Two of these parts carry the electrics box at the rear of a tracked mower's frame, spanning the 780 mm between the facing sides of two rails of 40 mm square tube, with all tops level. The box weighs about 55 kg, and I allow three times its weight for jolts; its centre of mass lies toward the rear, so the more loaded part takes about 1,000 N. This comes in at two studs, 215 mm either side of the middle, each of which passes down through a 16 mm sleeve and is tightened from below. Outdoors, in wet grass; 600 a year.

The rails are 40 mm tube, so the same tube, 40 x 40 x 3 mm in S235, gives level tops and full-height weld joints without any packing. It is sawn square to 780 mm.

Each stud has a 16.2 mm hole drilled down through both walls, 175 mm from the tube's end. The 16 mm sleeve is welded in there and takes the nut's clamping force, which would otherwise dish the 3 mm walls.

The holes are also the weakest section. Half of 1,000 N at 175 mm makes 88 N m. The section modulus through the hole is about 3,100 mm³, so the stress is 28 MPa even if the sleeve adds nothing. Thinner tube would carry the load too, but would add a second stock size to the frame.

The part in CadQuery (millimetres):

```python
"""Cross member."""

import cadquery as cq

TUBE, TUBE_WALL, TUBE_R = 40, 3, 5
RAIL_X = 410
BOX_BOLT_X = (-215, 215)
RAIL_SLEEVE_D = 16
WELD_FIT = 0.2


def square_tube(length):
    """A length of frame tube along y, from y = 0."""
    bore = TUBE - 2 * TUBE_WALL
    outer = cq.Workplane("XY").box(TUBE, length, TUBE, centered=(True, False, True)).edges("|Y").fillet(TUBE_R)
    inner = cq.Workplane("XY").box(bore, length, bore, centered=(True, False, True)).edges("|Y").fillet(TUBE_R - TUBE_WALL)
    return outer.cut(inner)


CROSS_L = 2 * RAIL_X - TUBE

holes = (
    cq.Workplane("XY")
    .pushPoints([(0, CROSS_L / 2 + x) for x in BOX_BOLT_X])
    .circle((RAIL_SLEEVE_D + WELD_FIT) / 2)
    .extrude(TUBE, both=True)
)
member = square_tube(CROSS_L).cut(holes)

result = member
```
